Each of the 800 peristaltic pumps built a year for a bench flow cytometer needs a body that stands on a 2 mm tray and keeps motor, track, cover and hose ends in line. Measured from the shaft's axis and the tray's top, the motor below has a 22 mm pilot, 2 mm high, in a 27 mm tray hole and M3 threads 4.5 deep on a 31 mm square; the 32 mm rotor starts 12.5 up; luer sockets with 6 mm necks 7.3 long and 11 mm hexagons sit at x ±16.6, 19.5 up, facing +y, and are changed by hand and turned with 0.1 N m; the cover lies 27 up, with M3 screws at x ±8, y 22.5. A track clip slides in from -y with its underside 12.2 up, its 2.8 mm deep feet lie between x 20.9 and 25.8 on both sides, their square faces at y 12 pull toward -y with 25 N together, and a split tube must not wet the motor.

The body has to centre on the motor, hold a removable clip against 25 N and let hose ends go without tools. It is milled from 6061-T6, which takes the cover's M3 threads directly. A ring 26 mm across and 1.8 long reaches into the tray's hole, and its 22.05 bore fits the motor's pilot. The pilot is just as high as the tray is thick, so with a bore that ended at the tray's top, the head would rest on the pilot wherever the tray is slightly thin, and the tray would stay loose. The bore therefore runs 0.3 mm on into the base.

Two channels, 4.2 wide and 3 deep, guide the clip's feet. Their outer rails end squarely at y 12, and the feet catch 0.8 mm behind them: 25 / (2 × 0.8 × 2.6) = 6 MPa. The channels' mouths are flared, so the clip finds its way in.

The port wall is 7 mm thick, with slots 6.3 high that open to the sides. Seats 1.5 deep stop the hexagons from turning. The 7.3 necks leave 1.8 mm of play, enough to lift a hexagon out and slide it away.

A leak runs into a gutter 2 mm deep round a 12 mm collar at the shaft, and out at the edge. But the motor screws' four counterbores, 6 mm wide and 5.5 deep, have no outlet, and two of them lie right under the tube's ends: left open, they would let a leak there seep past the screws to the motor. Once the screws are tight, the 2.5 mm above their heads is therefore filled with silicone sealant, flush with the floor so that the clip still passes. It is a neutral-cure one, as the acid kind attacks aluminium, and it has to be picked out before a motor is changed.

The model, in OpenSCAD:

```openscad
/* Pump head. */

$fn = 96;

CLEAR = 3.4;  // M3
PUMP_BASE = 12;
PUMP_TOP = 27;
PORT_WALL = [19, 26];
PORT_HALF = 27;
PORT_SLOT = 6.3;
PORT_SEAT = 1.5;
LUER_HEX = 11;
RAIL = 25;
RAIL_END = 12;
CHANNEL = [4.2, 3];
// the channels' mouths; a split tube drains round a collar at the shaft
FLARE = [[PORT_HALF, -16], [RAIL, -8]];
GUTTER = [6, 4.2, 2];
// the head is centred on the motor's pilot
PILOT = 22;
PILOT_ROOM = 0.3;  // over the pilot's end, so that the head clamps the tray
REGISTER = [26, 1.8];
COVER_SCREWS = [for (x = [-8, 8]) [x, (PORT_WALL[0] + PORT_WALL[1]) / 2]];
TRACK = 19;
PUMP_TUBE = 4.8;
TUBE_R = TRACK - PUMP_TUBE / 2;
TUBE_Z = (PUMP_BASE + PUMP_TOP) / 2;
MOTOR_PITCH = 31;
MOTOR_SEAT = 6.5;
eps = 0.01;

// Two or four copies about the origin.
module grid(dx, dy = 0) {
    for (x = [-dx / 2, dx / 2], y = dy == 0 ? [0] : [-dy / 2, dy / 2])
        translate([x, y]) children();
}

// Extrude a sketch in x and z from y towards the front.
module upright(y, depth) {
    translate([0, y, 0]) rotate([90, 0, 0]) linear_extrude(depth) children();
}

// Hole down from a place on the surface.
module bore(d, depth) {
    translate([0, 0, -depth]) cylinder(d = d, h = depth + eps);
}

module pump_outline(half, end = PORT_WALL[1]) {
    polygon([[-11, -25], [11, -25], [half, -14], [half, end], [-half, end], [-half, -14]]);
}

module channel() {
    inner = RAIL - CHANNEL[0];
    r = 2.05;
    polygon(concat(
        [[inner, -25]],
        FLARE,
        [[RAIL, RAIL_END], [PORT_HALF + eps, RAIL_END], [PORT_HALF + eps, PORT_WALL[0]]],
        [for (i = [0:24]) let (a = 90 + i * 90 / 24)
            [inner + r + r * cos(a), PORT_WALL[0] - r + r * sin(a)]]
    ));
}

module gutter() {
    difference() {
        union() {
            circle(GUTTER[0] + GUTTER[1]);
            translate([-GUTTER[1] / 2, -PORT_HALF]) square([GUTTER[1], PORT_HALF]);
        }
        circle(GUTTER[0]);
    }
}

module base() {
    difference() {
        linear_extrude(PUMP_BASE) difference() {
            pump_outline(PORT_HALF);
            circle(d = 8);
            grid(MOTOR_PITCH, MOTOR_PITCH) circle(d = CLEAR);
        }
        // filled with sealant over the screws' heads, to keep a leak from the motor
        translate([0, 0, PUMP_BASE]) grid(MOTOR_PITCH, MOTOR_PITCH)
            bore(6, PUMP_BASE - MOTOR_SEAT);
        translate([0, 0, PUMP_BASE - CHANNEL[1]]) linear_extrude(CHANNEL[1] + eps)
            for (side = [0, 1]) mirror([side, 0, 0]) channel();
        translate([0, 0, PUMP_BASE - GUTTER[2]]) linear_extrude(GUTTER[2] + eps)
            gutter();
    }
}

module register() {
    translate([0, 0, -REGISTER[1]]) cylinder(d = REGISTER[0], h = REGISTER[1] + eps);
}

module port_wall() {
    upright(PORT_WALL[1], PORT_WALL[1] - PORT_WALL[0]) difference() {
        translate([-PORT_HALF, 0]) square([2 * PORT_HALF, PUMP_TOP]);
        // the fittings slide in from the sides, and the tube, cut 3 short, pulls them home
        translate([0, TUBE_Z]) grid(2 * PORT_HALF)
            hull() grid(2 * (PORT_HALF - TUBE_R)) circle(d = PORT_SLOT);
    }
}

difference() {
    union() {
        base();
        register();
        port_wall();
    }
    // these seats hold their hexagons against turning
    upright(PORT_WALL[1] + eps, PORT_SEAT + eps)
        translate([0, TUBE_Z]) grid(2 * TUBE_R)
            offset(r = 3) square([LUER_HEX + 2 - 6, LUER_HEX + 0.2 - 6], center = true);
    for (p = COVER_SCREWS) translate([p[0], p[1], PUMP_TOP]) bore(3, 10);
    // the pilot's bore, from below through the register and on into the base
    translate([0, 0, -REGISTER[1]]) mirror([0, 0, 1])
        bore(PILOT + 0.05, REGISTER[1] + PILOT_ROOM);
}
```
